- Closes the lower end of the inner tube of a telescopic steel leg, and guides it inside the outer tube.
- Datum: the end face of the inner tube.
- Inner tube: flat oval, 46 × 21 mm inside, 2 mm wall, with an 8 mm hole in each flat side, 18 mm from the end.
- Outer tube: flat oval, 58 × 28 mm inside, painted, with a weld seam along the middle of a flat side.
- It must keep the steel tubes apart and slide freely when the height is changed.
- It must catch a sleeve in the outer tube's mouth, so that the outer tube cannot drop off.
- Side load when the leg is fully out: 1.5 to 2 kN on one flat side, depending on where the sleeve bears.
- It is fitted blind, at the bottom of the outer tube, by pushing the inner tube onto it.
- 30,000 a year.

Blind fitting calls for a snap. Polypropylene slides on paint without grease and bends without cracking, and it moulds cheaply.

A 3 mm flange of 57.5 × 27.5 mm fills the outer tube with 0.25 mm to spare on each side. A shallow notch in each flat side clears the seam. Under 2 kN the flange's edge bears about 26 MPa. That is close to what PP stands, so it should be tested.

The plug reaches 25 mm into the inner tube. Two lugs stand 1.6 mm high, which is less than the tube's 2 mm wall, so they never scrape the outer tube. They are ramped for entry and square behind, to hold when the outer tube hangs on the flange.

Each lug sits on a 10 mm wide tongue, cut free by two slots. With 2 mm thickness and 11 mm from root to the lug's square edge, where it stands highest, pushing it in strains the plastic by about 4%. PP yields at about 8%, so it stands this.

CAD program (CadQuery, mm):

```python
"""Leg glide. z = 0 is the inner tube's end face, and +z points out of the tube, so down in use."""

import cadquery as cq

UPPER_W = 50
UPPER_H = 25
UPPER_WALL = 2
LOWER_W = 60
LOWER_H = 30
LOWER_WALL = 1
GLIDE_L, GLIDE_FLANGE, GLIDE_LUG_X, GLIDE_LUG_HOLE, GLIDE_LUG_H, TONGUE_W = 25, 3, 18, 8, 1.6, 10
SIDES = (1, -1)
BORE_W, BORE_H = LOWER_W - 2 * LOWER_WALL, LOWER_H - 2 * LOWER_WALL
GLIDE_W, GLIDE_H = UPPER_W - 2 * UPPER_WALL, UPPER_H - 2 * UPPER_WALL


def lugs(bore, hole, height):
    """Two lugs that snap into a tube's holes: ramped toward +z, square behind."""
    r, root = hole / 2 - 0.2, bore / 2
    return (
        cq.Workplane("YZ")
        .polyline([(root - 0.4, -r), (root + height, -r), (root + height, 1.5 - r), (root, r), (root - 0.4, r)])
        .close()
        .extrude(hole, both=True)
        .mirror("XZ", union=True)
        .intersect(cq.Workplane("XZ").circle(r).extrude(bore, both=True))
    )


flange = (
    cq.Workplane("XY")
    .slot2D(BORE_W - 0.5, BORE_H - 0.5)
    .extrude(GLIDE_FLANGE)
    .cut(
        cq.Workplane("XY")
        .pushPoints([(0, s * (BORE_H / 2 + 3)) for s in SIDES])  # clears the tube's seam
        .circle(4)
        .extrude(GLIDE_FLANGE)
    )
)
plug = (
    cq.Workplane("XY")
    .slot2D(GLIDE_W, GLIDE_H)
    .extrude(-GLIDE_L, taper=0.6)
    .faces("<Z")
    .edges()
    .chamfer(0.8)
)
cavity = (
    cq.Workplane("XY", origin=(0, 0, -GLIDE_L))
    .slot2D(GLIDE_W - 4, GLIDE_H - 4)
    .extrude(GLIDE_L, taper=0.5)
)
slits = (
    cq.Workplane("XZ")  # each lug stands on a tongue
    .pushPoints([(s * (TONGUE_W / 2 + 1), -GLIDE_L) for s in SIDES])
    .slot2D(2 * (GLIDE_L - 3), 2, 90)
    .extrude(GLIDE_H, both=True)
)

glide = (
    flange.union(plug)
    .union(
        lugs(GLIDE_H, GLIDE_LUG_HOLE, GLIDE_LUG_H)
        .rotate((0, 0, 0), (1, 0, 0), 180)
        .translate((0, 0, -GLIDE_LUG_X))
    )
    .cut(cavity)
    .cut(slits)
)

result = glide
```
